- Closes the top of a round steel column and carries a bought monitor arm. One per machine, 80 a year.
- Column: 100 mm outside, 2.5 mm wall, standing upright. Datum: its sawn top end.
- The arm's round foot is 70 mm across and 5 mm thick. Two M6 x 16 screws, 54 mm apart about the column's centre, hold it.
- Arm and monitor: about 6 kg, with their centre up to 450 mm from the column.
- The cables leave through the column's side.
- In plain view at eye level of a seated person. It must not come loose.

The moment is about 6 x 9.81 x 0.45 = 26 N m. At worst the foot tips over its edge, 35 mm from the line of the screws, and they share about 760 N. That is little for M6, provided the thread is deep.

So the cap is a solid disc: 9 mm stand above the column and a 4 mm spigot reaches into it. The two tapped holes pass through all 13 mm, and the screws engage 11 of them. No nut has to be held inside a closed column.

The spigot is 90 mm in a nominal 95 mm bore. One of 94.8 mm would centre the cap for welding, but it is too tight for ordinary tube: a wall 10% over its size leaves a bore of only 94.5 mm, and welded tube has a bead inside as well. At 90 mm even that bore leaves 2.25 mm all round for the bead, and the cap is lined up by its rim. The rim matches the column at 100 mm, so the seam can be dressed flush, and a 2 mm chamfer takes the sharp edge off the top.

Spigot, rim and chamfer are all round, so S235 is turned in one job, then drilled and tapped.

CAD program (CadQuery, mm):

```python
"""Column cap."""

import cadquery as cq

COLUMN_D = 100
MAST_SCREWS = [(-27, 0), (27, 0)]

r = COLUMN_D / 2

# The spigot clears a thick tube wall and its weld bead; the rim lines the cap up
result = (
    cq.Workplane("XZ")
    .polyline([(0, -4), (r - 5.5, -4), (r - 5, -3.5), (r - 5, 0), (r, 0), (r, 7), (r - 2, 9), (0, 9)])
    .close()
    .revolve(360, (0, 0), (0, 1))
)

result = result.cut(
    cq.Workplane("XY", origin=(0, 0, -4)).pushPoints(MAST_SCREWS).circle(6 / 2).extrude(13)
)
```
